A suspension strut on a tracked vehicle needs a fixed anchor on the side of its track frame. The frame is a vertical steel plate 20 mm thick, whose outer face is the datum. The strut's eye has a 35 mm bore, is 29.5 mm wide and 48 mm in outside diameter, and its middle must stand 70 mm out, so that the 104 mm spring clears the plate. The strut pulls and pushes along the vehicle, with up to 26 kN at full wheel travel, and its eye turns a few degrees. It must come off outward for service, in mud and salt water. Yearly need: 120.

With the force 70 mm off the plate, bending decides the shape. A plain 35 mm pin all the way in would see 26 kN × 70 mm on 4,170 mm³, over 430 MPa, too much for S355. So the boss is turned in two steps. A 60 mm body runs 55 mm out and sees 86 MPa at the plate; only the last 30 mm is a 34.9 mm pin for the eye, with about 100 MPa at its root, the threaded bore allowed for. The body's end is also the shoulder that the 48 mm eye runs against. A 40 mm spigot, 18 mm long, centres the boss in the plate for welding and stays 2 mm short of the far face. An M20 thread in the end takes the bolt that keeps the strut on.

CAD program (build123d, mm):

```python
"""Strut boss. z = 0 is the frame's outer face."""

from build123d import *

HULL_HALF = 830
ARM_X = 855
ARM_T = 50
STRUT_PIN = (35, 30)
FRAME_T = 20
FRAME_X = HULL_HALF + FRAME_T
PITCH = {3: 0.5, 4: 0.7, 5: 0.8, 6: 1, 8: 1.25, 10: 1.5, 12: 1.75, 16: 2, 20: 2.5}  # ISO 261
TAP_DRILL = {3: 2.5, 4: 3.3, 5: 4.2, 6: 5, 8: 6.8, 10: 8.5, 12: 10.2, 16: 14, 20: 17.5}


def half_section(*corners, rounds=()):
    """The sketch that a turned piece is revolved from: corners (diameter, z) or (diameter, z, chamfer); rounds (corner's number, radius)."""
    points, plain = [], [Vector(c[0] / 2, c[1]) for c in corners]
    for k, corner in enumerate(corners):
        neighbours = (plain[k - 1], plain[(k + 1) % len(plain)])
        points += [plain[k] + (n - plain[k]).normalized() * corner[2] for n in neighbours] if len(corner) > 2 else [plain[k]]
    with BuildSketch(Plane.XZ) as section:
        Polygon(*points, align=None)
        for k, radius in rounds:
            fillet(section.vertices().sort_by_distance(plain[k])[0], radius)
    return section.sketch


def drilled(diameter, depth, places):
    """Holes in the open part, each from its place down along its z."""
    with Locations(*places):
        Cylinder(diameter / 2, depth, align=(Align.CENTER, Align.CENTER, Align.MAX), mode=Mode.SUBTRACT)


def tapped(size, depth, places):
    """Blind tapped holes in the open part; the tap drill goes three pitches deeper and leaves its point."""
    core, end = TAP_DRILL[size], depth + 3 * PITCH[size]
    drilled(size, depth, places)
    drilled(core, end, places)
    with Locations(*places), Locations((0, 0, -end)):
        Cone(0, core / 2, 0.3 * core, align=(Align.CENTER, Align.CENTER, Align.MAX), mode=Mode.SUBTRACT)


ARM_FACE_X = ARM_X + ARM_T
BOSS_SPIGOT = 40

top, pin = ARM_FACE_X - FRAME_X, STRUT_PIN[0] - 0.1
with BuildPart() as boss:
    revolve(half_section((0, 2 - FRAME_T), (BOSS_SPIGOT, 2 - FRAME_T, 1), (BOSS_SPIGOT, 0), (60, 0), (60, top, 3), (pin, top), (pin, top + STRUT_PIN[1], 1), (0, top + STRUT_PIN[1])), Axis.Z)
    tapped(20, 29, [(0, 0, top + STRUT_PIN[1])])

result = boss.part
```
